Vinyl hospital floors charge up a rolling vehicle, and this piece leads the charge from its steel frame to the floor. It is fixed to an upright steel wall 4 mm thick with M4 threads, one above the other, at 136 and 224 mm above the floor. Below them it passes through a slot in the floor plate, 32 mm wide and 9 mm long in the direction of travel. The vehicle runs both ways, indoors, so the free end must bend forward and back without marking the floor. Fifty are needed a year.

It has to conduct, bend both ways and be soft on vinyl, so it is a plain strip cut from 3 mm conductive NBR sheet.

At 26 mm wide it keeps 3 mm free on each side of the slot, and its thickness leaves 6 mm for it to bend in. It is 246 mm long, which is 10 mm more than the way from its upper end, 12 mm above the upper screw, down to the floor, with R4 corners. Two 4.5 mm holes take the M4 screws, whose heads press on the rubber and make the contact.

Those 10 mm are there to trail and to wear. A strap of 236 mm only just meets the floor, with nothing to spare: cut 1 mm short, or worn by 1 mm, it hangs clear and leads no charge away. This one trails on the floor, and touches until the 10 mm are worn off. Wear can still break the contact in the end, so the strap needs checking at each service; two screws change it.

CAD program (CadQuery, mm):

```python
"""Earthing strap, drawn lying flat: y is the height above the floor, z the thickness.

SPEAKER_Z and SPEAKER_EARS only set the heights of its two screws, 180 - 44 and 180 + 44, and of its upper end, 12 above the upper screw."""

import cadquery as cq

THIN = 3
TRAIL = 10  # drawn straight, it reaches this far below the floor; there it bends, trails and wears
SPEAKER_Z = 180
SPEAKER_EARS = (-44, 44)
CLEAR = {3: 3.4, 4: 4.5, 5: 5.5, 6: 6.6, 8: 9, 10: 11, 12: 13.5}

TOP = SPEAKER_Z + SPEAKER_EARS[1] + 12

strap = (
    cq.Workplane("XY")
    .center(0, (TOP - TRAIL) / 2)
    .rect(26, TOP + TRAIL)
    .extrude(THIN)
    .edges("|Z")
    .fillet(4)
)

holes = (
    cq.Workplane("XY")
    .pushPoints([(0, SPEAKER_Z + z) for z in SPEAKER_EARS])
    .circle(CLEAR[4] / 2)
    .extrude(THIN)
)

result = strap.cut(holes)
```
